Each foot of a toy robot rolls on two driven wheels, four to a robot, 400,000 a year. Please design the wheel without its tyre.

Datum: a plane across the axle, z pointing away from the gear case; mm. The axle is 2 mm steel. From z = 0 to its end at 7.1 it has one flat, 0.7 from its centre. The wheel must stay on by itself. The tyre is soft rubber, 22.4 inside, 28 outside and 5 wide, and is stretched on; it must not creep towards the case. The case's wall is at z = −1.0, with pads up to z = −0.25 beyond radius 10. The foot's opening, in the sole under the axle, runs from z = −0.1 to 6.8; its edges lie from radius 9.8 outwards.

A wheel carries up to 4 N, and 0.055 N m when the motor stalls, or 0.11 N m if a child holds this wheel alone. Indoor floors, some dust and hair.

At 400,000 a year this wants to be one moulding pushed straight on to the axle. Acetal is springy enough to hold a press fit. The bore is 1.95 mm on the 2 mm axle and is filled over the flat, so it is a D.

At 0.055 N m the D bears on half the flat's width, 0.71 mm, over 6.2 mm of length: about 26 MPa on average. At 0.11 N m the flat's edge may yield, so that case needs a test.

The rim is 23 mm across and stretches the tyre by 0.6 mm. On the case's side a flange 1.2 mm wider in radius stops the tyre from creeping inwards. 

A web 1.6 mm thick joins rim and hub, and the rest is hollow to keep walls even. The hub stands out to z = −0.75, so that if the wheel shifts, it touches the case near the axle, where it rubs least. It is 0.25 mm from the case, and the flange's face at z = 0.3 is 0.4 mm from the edge of the foot's opening. A hub that ends at z = −0.6 also has 0.4 mm, and then the flange may rub first.

The part in FreeCAD (millimetres):

```python
"""Wheel. z points away from the gear case."""

import FreeCAD as App
import Part
from FreeCAD import Vector

TIGHT_BORE = 1.95
TYRE_BORE = 23
TYRE_W = 5
RIM = 1.2
AXLE_FLAT = 0.7


def turned(profile):
    """A profile of (radius, z) turned about z."""
    points = [Vector(x, 0, z) for x, z in profile]
    face = Part.Face(Part.makePolygon(points + points[:1]))
    return face.revolve(Vector(0, 0, 0), Vector(0, 0, 1), 360)


def axle_key(z0, z1):
    """What fills a bore over the axle's flat."""
    return Part.makeBox(1.3 - AXLE_FLAT, 1.8, z1 - z0, Vector(AXLE_FLAT, -0.9, z0))


r, wide = TYRE_BORE / 2, TYRE_W + RIM
wheel = turned([(TIGHT_BORE / 2, -0.45), (TIGHT_BORE / 2 + 0.3, -0.75), (2.4, -0.75), (2.6, 0.3), (r + 1.2, 0.3), (r + 1.2, RIM), (r, RIM), (r - 0.05, wide - 0.3), (r - 0.35, wide), (r - 1.4, wide), (r - 1.5, 1.9),
                (2.6, 1.9), (2.5, wide), (TIGHT_BORE / 2, wide)])
wheel = wheel.fuse(axle_key(0, wide)).removeSplitter()

result = wheel
Part.show(result)
```
